We need a cross board near the foot end of a wooden Pilates reformer, 300 a year. It spans the two side boards, which are 32 mm thick, 135 mm high and 606 mm apart inside. Top and bottom should be flush with them.

Take the outer face of the foot board as datum. That board is 32 mm thick, and a jump board drops in behind it, so your near face lies at 51 mm. The steel spring anchor butts against your far face, which may lie anywhere up to 76 mm. The anchor is screwed to the side boards; you only back it up when the carriage knocks home.

Two rubber feet of the standing platform, 21 mm across, rest on your top edge 100 mm either side of the middle. At worst they bring a whole user, 1,570 N. Heated rooms, dry winters, damp summers.

The board has to carry a standing user and keep the side boards apart through the seasons. Solid walnut does both if the grain runs across the machine, since wood hardly moves along its length.

I make it 22 mm thick, so a 21 mm foot stays within the board's thickness and the far face lies at 73 mm. The rounded edges leave 18 mm of flat, which the foot overhangs by 1.5 mm on each side. The flat still meets some 324 mm² of each foot, so 785 N presses with 2.4 MPa, and walnut takes about 7 MPa across the grain. With 785 N on each foot, 203 mm from the ends, the moment is 159 N·m. Over 22 × 135² / 6 mm³ that is 2.4 MPa, so thickness is set by the feet and not by strength.

Each end takes three 10 × 50 mm dowels, 28, 65 and 102 mm below the top. Their holes are 32 mm deep: 30 mm of dowel and 2 mm for glue. The other 20 mm goes into the side board without breaking through.

It is sawn from planed stock, drilled in a jig and oiled. The long edges are rounded 2 mm.

The part in OpenSCAD (millimetres):

```openscad
/*
Inner board. x runs across the machine from its middle; y = 0 is the middle of the board's thickness,
62 mm from the foot board's outer face; z is the height above the floor, with the top edge at 340.
*/

$fn = 96;

WIDTH = 670;
HEIGHT = 340;
BOARD_T = 32;
BOARD_H = 135;
EDGE_R = 2;
INNER = WIDTH / 2 - BOARD_T;
DOWEL_D = 10;
DOWEL_L = 50;
DOWEL_IN_FACE = 20;
DOWEL_ROOM = 2;
BOARD_DOWELS_Z = [238, 275, 312];
INNER_BOARD_T = 22;
SIDES = [-1, 1];

END_HOLE = DOWEL_L - DOWEL_IN_FACE + DOWEL_ROOM;
thickness = INNER_BOARD_T;
eps = 0.01;

module board() {
    translate([0, 0, HEIGHT - BOARD_H / 2])
        rotate([90, 0, 90])
            linear_extrude(height = 2 * INNER, center = true)
                offset(r = EDGE_R)
                    square([thickness - 2 * EDGE_R, BOARD_H - 2 * EDGE_R], center = true);
}

module holes(s) {
    for (z = BOARD_DOWELS_Z)
        translate([s * INNER, 0, z])
            rotate([0, -s * 90, 0])
                translate([0, 0, -eps])
                    cylinder(h = END_HOLE + eps, d = DOWEL_D);
}

difference() {
    board();
    for (s = SIDES)
        holes(s);
}
```
